- Motor-side half of an insulating shaft coupling that turns a vacuum capacitor. It also drives a position sensor's gear.
- Datum: the motor's mounting face; distances along the shaft (mm).
- Motor shaft: 5 in diameter, ends at 24, with a flat 0.5 deep over its last 15. A mounting sheet fills 0 to 2.
- Sensor gear: 48 teeth, module 1, 20° pressure angle, between 8 and 14, on a centre distance of 36.
- The coupling's loose middle disc, 21 in diameter, has its face at 27.75. It carries a tenon 5.92 wide and 3 high, which must be free to slide across the shaft.
- Torque: 0.33 N·m both ways, ten turns of travel, slow.
- The far shaft is live at 1.1 kV peak, so no metal should reach toward the disc.
- 400 a year.

One PEEK piece serves as hub and pinion, so the sensor's gear follows the motor shaft with no second joint. PEEK insulates, and is strong enough for teeth and a thread.

The centre distance of 36 mm with 48 teeth leaves 24 for the pinion. Its root circle is 21.5 mm and the hub is 21 mm, so the hob runs out over the hub. Teeth are 6 mm wide.

The hub is 19.5 mm long and ends 0.25 mm short of the disc. A slot 6 mm wide and 3 mm deep takes the tenon with 0.08 mm of play. At 0.33 N·m each slot wall carries 330/13 = 25 N on 24 mm², about 1 MPa.

An M3 set screw, 11 mm from the motor end, bears on the shaft's flat. Rim, hub and 5 mm bore are turned in one chucking to run true. Slot, thread and teeth follow.

The model, in build123d:

```python
"""Coupling. z = 0 is its motor end, 8 mm from the motor's mounting face; z points toward the disc."""

from math import acos, cos, degrees, pi, radians, sin, tan
from build123d import *

MOTOR_SHAFT = 5
MODULE = 1
PINION_TEETH = 24
FACE = 6
BACKLASH = 0.1
COUPLING_LONG = 19.5
HUB = 21
TENON = 6
TENON_HIGH = 3
SET = 3
MOTOR_SET = 11
RIGHT = (0, 90, 0)
ON, UNDER = (Align.CENTER, Align.CENTER, Align.MIN), (Align.CENTER, Align.CENTER, Align.MAX)


def polar(radius, angle, centre=(0, 0)):
    return centre[0] + radius * cos(radians(angle)), centre[1] + radius * sin(radians(angle))


def teeth(count):
    """Outline of a 20 degree involute spur gear, with a tooth on +x."""
    pitch = MODULE * count / 2
    base, root, tip = pitch * cos(radians(20)), pitch - 1.25 * MODULE, pitch + MODULE
    involute = lambda r: tan(acos(min(base / r, 1))) - acos(min(base / r, 1))
    half = lambda r: degrees((pi * MODULE / 2 - BACKLASH) / (2 * pitch) + involute(pitch) - involute(r))
    with BuildSketch(mode=Mode.PRIVATE) as tooth:
        with BuildLine():
            right, left = (ThreePointArc([polar(r, s * half(r)) for r in (max(base, root), pitch, tip)]) for s in (-1, 1))
            ThreePointArc(right @ 1, (tip, 0), left @ 1)
            Polyline(left @ 0, (0, 0), right @ 0)
        make_face()
    with BuildSketch() as gear:
        Circle(root)
        with PolarLocations(0, count):
            add(tooth.sketch)
    return gear.sketch


def slotted_hub(long, bore, screw_at, slot):
    with BuildPart() as hub:
        Cylinder(HUB / 2, long, align=ON)
        Hole(bore / 2)
        with Locations((0, 0, long)):
            Box(*slot, TENON_HIGH, align=UNDER, mode=Mode.SUBTRACT)
        with Locations((0, 0, screw_at)):
            Cylinder(SET / 2, HUB, rotation=RIGHT, align=ON, mode=Mode.SUBTRACT)  # tapped
    return hub.part


with BuildPart() as coupling:
    extrude(teeth(PINION_TEETH), FACE)
    Hole(MOTOR_SHAFT / 2)
    add(slotted_hub(COUPLING_LONG, MOTOR_SHAFT, MOTOR_SET, (TENON, 2 * HUB)))

result = coupling.part
```
